A small circuit board is mounted on a live copper busbar and passes up to 31 A into it. We need the piece between the two: it carries that current and holds the board off the bar.

Measured from the bar's face:
- The board's near side is at 10 mm; a nylon support 56 mm away sets the same height.
- The board is 1.6 mm glass-epoxy with a 10 mm plated hole.
- The bar is tinned copper, 5 thick, with an M5 thread in line with that hole. An M5 × 20 bolt with a conical spring washer, 11 mm in diameter, comes from the board's side.

The joint must stay tight for years at 0 to 40 °C ambient, so the bolt may not squeeze the board. Nine go into each cabinet, 9,000 a year.

Glass-epoxy creeps under a bolt, and a joint that loosens at 31 A gets hot. So the clamping force has to run through metal only. The post has a 14 mm body, 10 mm high, and a 9.8 mm neck that passes through the board and ends at 12.5. That is 0.9 mm proud of the board, so the washer lands on the neck and never touches the board.

The neck leaves 0.1 mm all round in the 10 mm hole for solder to fill. The shoulder gives a ring 2 mm wide that sets the board's height and adds solder area.

A 5.5 mm bore clears the bolt. The neck still has 52 mm² of section, only 0.6 A/mm², so brass conducts well enough, and C360 turns cleanly and quickly.

It is turned, drilled and parted from bar. The face toward the busbar is finished in a second set-up, since it carries the current. Tin makes it solder well and suits the tinned bar. It goes over at least 2.5 µm of nickel, or zinc from the brass would spread through the tin in storage and spoil the soldering.

The part in OpenSCAD (millimetres):

```openscad
// Board pillar. Soldered into a row board; it carries the row's current to the midpoint bar (z = 0), and holds the board clear of it.

$fn = 96;

BOARD_LIFT = 10;
PILLAR_H = 12.5;
PILLAR_D = 14;
PILLAR_NECK = 9.8;
PILLAR_BORE = 5.5;
PILLAR_CHAMFER = 0.3;
eps = 0.01;

module pillar() {
    difference() {
        rotate_extrude()
            polygon([
                [0, 0],
                [PILLAR_D / 2 - PILLAR_CHAMFER, 0],
                [PILLAR_D / 2, PILLAR_CHAMFER],
                [PILLAR_D / 2, BOARD_LIFT],
                [PILLAR_NECK / 2, BOARD_LIFT],
                [PILLAR_NECK / 2, PILLAR_H - PILLAR_CHAMFER],
                [PILLAR_NECK / 2 - PILLAR_CHAMFER, PILLAR_H],
                [0, PILLAR_H]
            ]);
        translate([0, 0, -eps])
            cylinder(h = PILLAR_H + 2 * eps, d = PILLAR_BORE);
    }
}

pillar();
```
